This body joins a two-armed robot's waist to both shoulders; 300 a year. Heights run from the waist flange's seat: pilot 116, eight M8 threads at (±11, -87.5), (±31, -87.5), (±22, 63), (±46, 63), driven from above, and a 5 mm dowel at (85, 0); minus y is forward. Below it, a fixed 218 mm drive flange lies at -81 to -69, on the pedestal's 235 mm top. The shoulder axis crosses at y -100, height 227. Each shoulder actuator seats 85 from the middle: body 157, sixteen M4 screws on 179, a 4 mm dowel on the same circle, 20° from straight down toward the back. Outside it turns a 180 mm shoulder. Each shoulder gives 398 N m about its axis and 500 across; the waist sees 1,000 N m of tilt. Cables are plugged inside, behind a 150 × 106 rear panel and a 132 × 68 top lid. Two 24 mm plugs close the front, 26 either side. Two M10 eyebolts lift 220 kg, with the arms held forward.

The shape is a closed shell with two large side bores and room for hands, so I sand cast it in A356 and mill the seats. Welded, it would need many curved plates, and 300 a year don't pay for a die.

The neck's wall is 8 mm. As a ring of about 120 mm radius it sees 1,000 N m / (π × 120² × 8) = 3 MPa. Beside the rear opening it is more, but still little, so casting and stiffness set the wall. A 14 mm web takes the waist screws, and the rear and top openings stand over them for a straight driver. A bell below the web clears the drive flange by 2 mm.

The chest is a drum 258 wide. Each actuator seat is a 14 mm ring behind a 214 mm recess, which leaves 17 mm round the turning shoulder. The lifting threads lie in bosses under the lid that run out into the walls of the seats. The lower rim stops 2 mm above the pedestal. Slots at the waist and both shoulders mark zero.

CAD program (FreeCAD, mm):

```python
"""Torso. z = 0 is the pedestal's underside; the waist flange's seat, from which the brief's heights run, lies at z = 973. A1 is a shoulder's actuator."""

import math
import FreeCAD as App
import Part
from FreeCAD import Vector

SHOULDER_Z, SHOULDER_Y, SHOULDER_X = 1200, -100, 265
PITCH = {4: 0.7, 10: 1.5}
CLEAR = {8: 9}
LEAD = 0.5  # lead-in chamfer
PIN_L, PIN_FIT = 10, 0.02  # dowel pins (ISO 2338) clock the links; one half is tight by so much, the other free
EYEBOLT_M = 10  # threads for a pair of eyebolts DIN 580, 230 kg each
FLIP = App.Placement(Vector(), App.Rotation(Vector(1, 0, 0), 180))
FLANGE_T = 14

# The large actuator, A1
GEAR_L = 33
MOUNT_PCD, MOUNT_M, MOUNTS = 179, 4, 16  # frame to link
BODY_D = 156
PILOT_D = BODY_D + 1
SEAT_Z = GEAR_L + FLANGE_T
SEAT_T = 14
MARK_L = 16
MARK_W = 4
MARK_DEPTH = 1.5
ROLL_X = 133  # x of the roll actuator's output face

WAIST_Z, NECK_R, SEAM = 892, 117.5, 2
EDGE_BREAK = 0.5  # on the outer edge of the lower rim, at the waist's seam


class Panel:
    def __init__(self, plane, width, height, corner, rim, m, screws):
        self.plane = plane
        self.width = width
        self.height = height
        self.corner = corner
        self.rim = rim
        self.m = m
        self.screws = screws


def pos(x, y, z=0):
    return App.Placement(Vector(x, y, z), App.Rotation())


def turn_z(angle):
    return App.Placement(Vector(), App.Rotation(Vector(0, 0, 1), angle))


def plane_at(origin, x_dir, z_dir):
    x, z = Vector(*x_dir), Vector(*z_dir)
    return App.Placement(Vector(*origin), App.Rotation(x, z.cross(x), z, "ZXY"))


def back_plane(y, z, lean):
    """A face on the robot's back, leaning forward by that angle; its y runs upward."""
    return plane_at((0, y, z), (-1, 0, 0), (0, math.cos(math.radians(lean)), math.sin(math.radians(lean))))


def mirrored(*places):
    return tuple(sorted({(i * u, j * v) for u, v in places for i in (1, -1) for j in (1, -1)}))


BACK_LEAN = 30
USER_PANEL = Panel(back_plane(69, 1105, BACK_LEAN), 150, 106, 34, 15, 4, mirrored((68, 18), (36, 46)))
TOP_LID = Panel(pos(0, SHOULDER_Y, 1336), 132, 68, 33, 14, 4, mirrored((59, 0), (26, 27)))
CHEST_R, CHEST_END_R, CHEST_HALF, CHEST_RECESS_R = 121, 116, 129, 107
NECK = [(WAIST_Z + SEAM, -NECK_R, NECK_R, NECK_R), (950, -124, 120, 119), (1010, -148, 125, 122), (1070, -180, 127, 124), (1140, -196, 127, 124), (1230, -198, 127, 124)]  # z, front, back, half width
CREST = [(1270, 200, 80), (TOP_LID.plane.Base.z, 78, 44)]  # z, half length, half width
NECK_BLEND, BACK_EDGE, CREST_BLEND = 20, 14, 30
TORSO_WALL, TORSO_WEB = 8, 14
CHEST_CAP_X = 26
CHEST_CAP_D = 34
CHEST_CAP_BORE = 24
CHEST_CAP_SEAT = 118.5
RIM_LUG_AT, RIM_LUG_R, RIM_LUG_L = (-112, 1086), 6, 30  # under each rim of the chest
TORSO_EYES, EYE_BOSS_D, EYE_BOSS_L = mirrored((46, 0)), 25, 30
CASE_FLANGE_D = 218
CASE_FLANGE_T = 12
WAIST_PIN_D = 5
REDUCER_L = 58
CARRIER_M = 8
WAIST_FLANGE_D = 202
WAIST_FLANGE_T = 14
WAIST_PILOT_D = 116
WAIST_PILOT_L = 3
TORSO_HOLES = [(side * x, y) for x, y in ((11, -87.5), (31, -87.5), (22, 63), (46, 63)) for side in (1, -1)]
REDUCER_Z = WAIST_Z + CASE_FLANGE_T
CARRIER_Z = REDUCER_Z + REDUCER_L
WAIST_FLANGE_Z = CARRIER_Z + WAIST_FLANGE_T
TORSO_Z = WAIST_FLANGE_Z - WAIST_PILOT_L


def circle_of(pcd, count, start=0.0):
    """Places (x, y), evenly spaced on a pitch circle."""
    return [(pcd / 2 * math.cos(t), pcd / 2 * math.sin(t)) for t in (math.radians(start + 360 * i / count) for i in range(count))]


def on(plane, places):
    return [plane * pos(u, v) for u, v in places]


def placed(shape, place):
    return shape.transformed(place.toMatrix())


def broken(corners):
    """The corners (r, z) of a closed profile; one with a third number is cut back by so much."""
    points = []
    for before, corner, after in zip(corners[-1:] + corners[:-1], corners, corners[1:] + corners[:1]):
        r, z, *size = corner
        for other in (before, after) if size else ():
            share = size[0] / math.hypot(other[0] - r, other[1] - z)
            points.append((r + (other[0] - r) * share, z + (other[1] - z) * share))
        if not size:
            points.append((r, z))
    return points


def turned(corners):
    """A body of revolution about z, for seats that are cut on other axes."""
    points = [Vector(r, 0, z) for r, z in broken(corners)]
    return Part.Face(Part.makePolygon(points + points[:1])).revolve(Vector(0, 0, 0), Vector(0, 0, 1), 360)


def disc(diameter, z0, z1):
    return Part.makeCylinder(diameter / 2, abs(z1 - z0), Vector(0, 0, min(z0, z1)))


def drilled(places, diameter, depth):
    """Holes that run down from these places."""
    return [placed(disc(diameter, -depth, 0), place) for place in places]


def thread_depth(m):
    return 2 * m + 1.5


def tap_drill_depth(m):
    return thread_depth(m) + 2.5 * PITCH[m]


def tapped(places, m):
    """Blind threads, each with its tap drill's hole beyond."""
    return drilled(places, m - PITCH[m], tap_drill_depth(m)) + drilled(places, m, thread_depth(m))


def dowelled(places, diameter):
    """Blind reamed holes for dowel pins, each with its drill's hole beyond."""
    return drilled(places, diameter - 0.2, PIN_L / 2 + 1.2) + drilled(places, diameter - PIN_FIT, PIN_L / 2 + 0.2)


def frame_seat():
    """The bore that takes an actuator's frame."""
    r = PILOT_D / 2
    return [(0, SEAT_Z - 1), (r + LEAD + 1, SEAT_Z - 1), (r, SEAT_Z + LEAD), (r, SEAT_Z + SEAT_T + 0.5), (0, SEAT_Z + SEAT_T + 0.5)]


def slot(length, width, z0, z1):
    """A prism with round ends, along x."""
    r = width / 2
    c = length / 2 - r
    outline = Part.Wire([
        Part.LineSegment(Vector(-c, -r, z0), Vector(c, -r, z0)).toShape(),
        Part.Arc(Vector(c, -r, z0), Vector(c + r, 0, z0), Vector(c, r, z0)).toShape(),
        Part.LineSegment(Vector(c, r, z0), Vector(-c, r, z0)).toShape(),
        Part.Arc(Vector(-c, r, z0), Vector(-c - r, 0, z0), Vector(-c, -r, z0)).toShape(),
    ])
    return Part.Face(outline).extrude(Vector(0, 0, z1 - z0))


def marked(places):
    """Key slots on both sides of a joint, which lie in line when the axis is at zero."""
    return [placed(slot(MARK_L, MARK_W, -MARK_DEPTH, MARK_DEPTH), place) for place in places]


def panel_prism(panel, grow, z0, z1):
    """A panel's outline, grown or shrunk, between two heights over its face."""
    width, height = panel.width + 2 * grow, panel.height + 2 * grow
    prism = Part.makeBox(width, height, z1 - z0, Vector(-width / 2, -height / 2, z0))
    prism = prism.makeFillet(max(panel.corner + grow, 8), [e for e in prism.Edges if e.BoundBox.ZLength > 1])
    return placed(prism, panel.plane)


NECK_MARK = back_plane(NECK_R + 0.5, WAIST_Z + SEAM + 11, 0) * turn_z(90)  # the waist's zero mark
CHEST = plane_at((0, SHOULDER_Y, SHOULDER_Z), (0, 1, -1), (1, 0, 0))
CHEST_CAPS = [plane_at((x, SHOULDER_Y - CHEST_CAP_SEAT, SHOULDER_Z), (1, 0, 0), (0, -1, 0)) for x in (-CHEST_CAP_X, CHEST_CAP_X)]
A1_TURN = {"left": -20, "right": 20}  # their cable brackets point to the waist's bore
A1_PLACES = [plane_at((side * (SHOULDER_X - ROLL_X), SHOULDER_Y, SHOULDER_Z), (0, 0, -1), (-side, 0, 0)) * turn_z(turn) for side, turn in zip((1, -1), A1_TURN.values())]
A1_SEAT_X = SHOULDER_X - ROLL_X - SEAT_Z
TORSO_PIN = pos(85, 0, TORSO_Z)
TORSO_MARKS = [NECK_MARK] + [pos(side * (CHEST_HALF - 11), 0) * back_plane(SHOULDER_Y + CHEST_END_R + 1, SHOULDER_Z, 0) for side in (1, -1)]  # with those of both A1


def neck(wall=0.0):
    sections = []
    for z, front, back, half in NECK:
        centre = Vector(0, (front + back) / 2, z)
        ellipse = Part.Ellipse(centre, (back - front) / 2 - wall, half - wall).toShape()
        sections.append(Part.Wire([ellipse.rotated(centre, Vector(0, 0, 1), -90)]))
    body = Part.makeLoft(sections, True, False, False, 8)
    body = body.cut(placed(Part.makeBox(600, 600, 300, Vector(-300, -300, -2 * wall)), USER_PANEL.plane))
    if not wall:
        normal = USER_PANEL.plane.Rotation.multVec(Vector(0, 0, 1))
        slope = [f for f in body.Faces if isinstance(f.Surface, Part.Plane) and abs((f.CenterOfMass - USER_PANEL.plane.Base).dot(normal)) < 0.01][0]
        body = body.makeFillet(BACK_EDGE, [e for e in slope.Edges if not isinstance(e.Curve, Part.Line)])
    return body


def drum_joint(body, above):
    """The edges in which the drum meets its neighbours, between its rims and above that height."""
    edges = []
    for e in body.Edges:
        c = e.CenterOfMass
        if abs(c.x) < CHEST_HALF and c.z > above and math.hypot(c.y - SHOULDER_Y, c.z - SHOULDER_Z) < CHEST_R:
            edges.append(e)
    return edges


def torso_skin():
    over, drop = 1.5 * CHEST_HALF, 1.5 ** 2 * (CHEST_R - CHEST_END_R)  # the drum is drawn long, blended, then cut to its width
    low, high = Vector(CHEST_R - drop, 0, -over), Vector(CHEST_R - drop, 0, over)
    arc = Part.Arc(low, Vector(CHEST_R, 0, 0), high).toShape()
    sides = Part.makePolygon([high, Vector(0, 0, over), Vector(0, 0, -over), low])
    drum = Part.Face(Part.Wire([arc] + sides.Edges)).revolve(Vector(0, 0, 0), Vector(0, 0, 1), 360)

    skin = placed(drum, CHEST).fuse(neck())
    skin = skin.makeFillet(NECK_BLEND, drum_joint(skin, WAIST_Z))
    crest = Part.makeLoft([Part.Wire([Part.Ellipse(Vector(0, SHOULDER_Y, z), length, width).toShape()]) for z, length, width in CREST], True)
    skin = skin.fuse(crest)
    skin = skin.makeFillet(CREST_BLEND, drum_joint(skin, CREST[0][0]))
    for side in (1, -1):
        lug = Part.makeCone(RIM_LUG_R + 2, RIM_LUG_R - 2, 2 * RIM_LUG_L, Vector(side * (CHEST_HALF - RIM_LUG_L), *RIM_LUG_AT), Vector(side, 0, 0))
        skin = skin.fuse(lug)
    return skin.common(Part.makeBox(2 * CHEST_HALF, 800, 800, Vector(-CHEST_HALF, -400, 700)))


def torso_room():
    room = neck(TORSO_WALL)
    room = room.cut(Part.makeBox(400, 400, TORSO_Z + TORSO_WEB - 2 - WAIST_Z, Vector(-200, -200, WAIST_Z)))
    room = room.cut(disc(WAIST_FLANGE_D - 2, TORSO_Z, TORSO_Z + TORSO_WEB))
    room = room.fuse(placed(disc(2 * (CHEST_R - TORSO_WALL - 1), -A1_SEAT_X, A1_SEAT_X), CHEST))
    for side in (1, -1):
        room = room.cut(placed(disc(2 * (CHEST_RECESS_R + TORSO_WALL), side * (A1_SEAT_X - SEAT_T), side * 2 * CHEST_HALF), CHEST))
    for panel in (USER_PANEL, TOP_LID):
        room = room.fuse(panel_prism(panel, -panel.rim, -35, 10))
    for x, y in TORSO_EYES:  # each boss runs out into the wall of an A1 seat
        boss = slot(2 * EYE_BOSS_D, EYE_BOSS_D, -EYE_BOSS_L, EYE_BOSS_L)
        room = room.cut(placed(boss, TOP_LID.plane * pos(x + math.copysign(EYE_BOSS_D / 2, x), y)))
    return room


def skirt_room():
    """The bell under the torso's web, which covers the waist reducer."""
    low, high, wide = WAIST_Z - 10, TORSO_Z, CASE_FLANGE_D / 2 + 2
    return [(0, low), (wide, low), (wide, REDUCER_Z + 10), (wide - 2, high, 4), (0, high)]


torso = torso_skin()
torso = torso.makeChamfer(EDGE_BREAK, [e for e in torso.Edges if e.CenterOfMass.z < WAIST_Z + SEAM + 0.1])
torso = torso.cut(torso_room())
torso = torso.cut(turned(skirt_room()))
seat, pilot = TORSO_Z + TORSO_WEB, WAIST_PILOT_D / 2
torso = torso.cut(turned([(0, TORSO_Z), (pilot + LEAD, TORSO_Z), (pilot, TORSO_Z + LEAD), (pilot, seat), (0, seat)]))
torso = torso.cut(drilled(on(pos(0, 0, seat), TORSO_HOLES), CLEAR[CARRIER_M], TORSO_WEB))
torso = torso.cut(drilled([TORSO_PIN * FLIP], WAIST_PIN_D + PIN_FIT, TORSO_WEB))
for place in A1_PLACES:
    torso = torso.cut(placed(disc(2 * CHEST_RECESS_R, 0, SEAT_Z), place))
    torso = torso.cut(placed(turned(frame_seat()), place))
    torso = torso.cut(tapped(on(place * pos(0, 0, SEAT_Z) * FLIP, circle_of(MOUNT_PCD, MOUNTS, 180 / MOUNTS)), MOUNT_M))
    torso = torso.cut(dowelled([place * pos(MOUNT_PCD / 2, 0, SEAT_Z) * FLIP], MOUNT_M))
torso = torso.cut([placed(disc(CHEST_CAP_D + 2, 0, 10), place) for place in CHEST_CAPS])
torso = torso.cut(drilled(CHEST_CAPS, CHEST_CAP_BORE, 2 * TORSO_WALL))
for panel in (USER_PANEL, TOP_LID):
    torso = torso.cut(tapped(on(panel.plane, panel.screws), panel.m))
torso = torso.cut(tapped(on(TOP_LID.plane, TORSO_EYES), EYEBOLT_M))
torso = torso.cut(marked(TORSO_MARKS))

result = torso
Part.show(result)
```
